- This part fills the upper half of an exoskeleton's thigh link and holds two bonded 1 mm metal skins 35 mm apart.
- Datum: hip axis, x to the rear, distances downward. The link is 80 mm wide.
- A bearing housing of 37 mm radius sits on the axis.
- The hip plate swings about the axis in the core's plane. At full flexion it reaches 44.6 mm down at the link's front edge.
- The lower half slides alongside, in front of x = −0.2, and comes up to 75 mm at the shortest setting.
- A hard block for the cuff's screws fills x = 26 to 40, from 130 to 170 mm.
- Two metal ribs flank a clamp slot at x = 10, from 246 to 325 mm. Their outer faces are at x = 4.3 and 15.7, and they take the clamp force.
- 4 mm dowels pass at (±26, 57) and (30, 326).
- Load: light guiding forces only, as hip and knee swing freely.
- Low mass matters, since the wearer swings it.
- Four are needed a year.

With the clamp force on the ribs, the core only has to space the skins and close the link's sides. Cedar is light, bonds well and can be routed from board without tooling.

I make it an open frame with walls of about 4 mm. The head spans the full width from 46 to 68 mm, clear of the housing, 1.4 mm clear of the hip plate and 7 mm short of the sliding half. Below it the tongue keeps to x = 0.2 to 40. From 240 mm down it steps back to x = 15.8, which leaves the ribs 0.1 mm.

The rear edge has a notch 14.2 mm deep and 40.4 mm high for the hard block. Five windows take out the rest, one of them beside the block, where a 4 mm wall backs it. The last 16 mm at the tip stays solid round its dowel. Window corners have a 6 mm radius, so a stout cutter can go through all 35 mm.

The part in CadQuery (millimetres):

```python
"""Thigh upper core. The origin is on the hip axis, in one face of the core; y points up, so all below the axis has negative y. The settings count distances downward as positive, save in the dowels' places."""

import cadquery as cq

THIGH = 450
SHORTER, LONGER = 40, 15  # travel of each length setting
DOWEL_GLUED = 4.1
SHEET = 1.5
SLIDE_GAP = 0.2  # each side of the line on which two halves meet
CORE_R = 6
TIP_R = 3
THIGH_W, THIGH_CORE, THIGH_CLAMP = 80, 35, 152
THIGH_RIB = SHEET
MID_TRAVEL = (LONGER - SHORTER) / 2
THIGH_SHOULDER, THIGH_TIP = 68, 335
THIGH_SLOT = THIGH + MID_TRAVEL - THIGH_CLAMP
THIGH_DOWELS = [(-26, -57), (26, -57), (30, -326)]
FORK_DEPTH = 46
CORE_WALL = 4  # round the windows of the thigh's cores
UPPER_CORE_WINDOWS = [(68, 124), (176, 236)]
HEAD_WINDOW = FORK_DEPTH + CORE_WALL, THIGH_SHOULDER - CORE_WALL, -20, 20  # in the thigh's cores and skins: from and to along the link, and across it
CLAMP_SLOT = 8.4
RIB_L = 79
TAB_PLAY = 0.1
CUFF_EDGE, CUFF_AT, CUFF_HIGH = THIGH_W / 2, 150, 40
FORK_LAP = 14
FORK_PLAY = 0.2


def outline(thickness, *points):
    """A plate through corners (x, y) or (x, y, radius)."""
    shape = cq.Workplane("XY").polyline([p[:2] for p in points]).close().extrude(thickness)
    for x, y, *radius in points:
        if radius:
            shape = shape.edges(cq.selectors.NearestToPointSelector((x, y, thickness / 2))).fillet(radius[0])
    return shape


def rib_offset():
    return (CLAMP_SLOT + THIGH_RIB) / 2


def rib_room():
    """How far the room for the slot ribs goes into a core, and how far along it from the slot's middle."""
    return THIGH_W / 8 + rib_offset() + THIGH_RIB / 2 + TAB_PLAY, RIB_L / 2 + CORE_R


def inner_tongue():
    """The corners of a core's tongue, half as wide as the link, with room for the slot ribs down to its tip."""
    floor, reach = rib_room()
    start = reach - THIGH_SLOT
    return [(SLIDE_GAP, start), (floor, start, CORE_R), (floor, -THIGH_TIP, TIP_R), (THIGH_W / 2, -THIGH_TIP, TIP_R)]


def inner_shoulder(top, left):
    return [(THIGH_W / 2, -top), (left, -top), (left, -THIGH_SHOULDER, TIP_R), (SLIDE_GAP, -THIGH_SHOULDER, CORE_R)]


def cuff_notch(radius):
    """Corners of the notch in a link's edge that takes a cuff fork or its insert."""
    floor, reach = CUFF_EDGE - FORK_LAP - FORK_PLAY, CUFF_HIGH / 2 + FORK_PLAY
    return [(CUFF_EDGE, -CUFF_AT - reach), (floor, -CUFF_AT - reach, radius), (floor, -CUFF_AT + reach, radius), (CUFF_EDGE, -CUFF_AT + reach)]


def core_window(start, end, left, right):
    """A window in a core, from and to along the link, and from and to across it."""
    return (
        cq.Workplane("XY")
        .center((left + right) / 2, -(start + end) / 2)
        .rect(right - left, end - start)
        .extrude(THIGH_CORE)
        .edges("|Z")
        .fillet(CORE_R)
    )


def thigh_core(spans, notch=(), *more):
    left, right = SLIDE_GAP + CORE_WALL, THIGH_W / 2 - CORE_WALL
    floor, _ = rib_room()
    windows = [(start, end, left, right) for start, end in spans] + [(spans[-1][1] + CORE_WALL, THIGH_TIP - 16, floor + CORE_WALL, right), HEAD_WINDOW]
    core = outline(THIGH_CORE, *inner_shoulder(FORK_DEPTH, -THIGH_W / 2), *inner_tongue(), *notch)
    core = core.cut(cq.Workplane("XY").pushPoints(THIGH_DOWELS).circle(DOWEL_GLUED / 2).extrude(THIGH_CORE))
    for window in [*windows, *more]:
        core = core.cut(core_window(*window))
    return core


(_, start), (end, _) = UPPER_CORE_WINDOWS
beside_insert = start + CORE_WALL, end - CORE_WALL, SLIDE_GAP + CORE_WALL, THIGH_W / 2 - FORK_LAP - FORK_PLAY - CORE_WALL

result = thigh_core(UPPER_CORE_WINDOWS, cuff_notch(CORE_R), beside_insert)
```
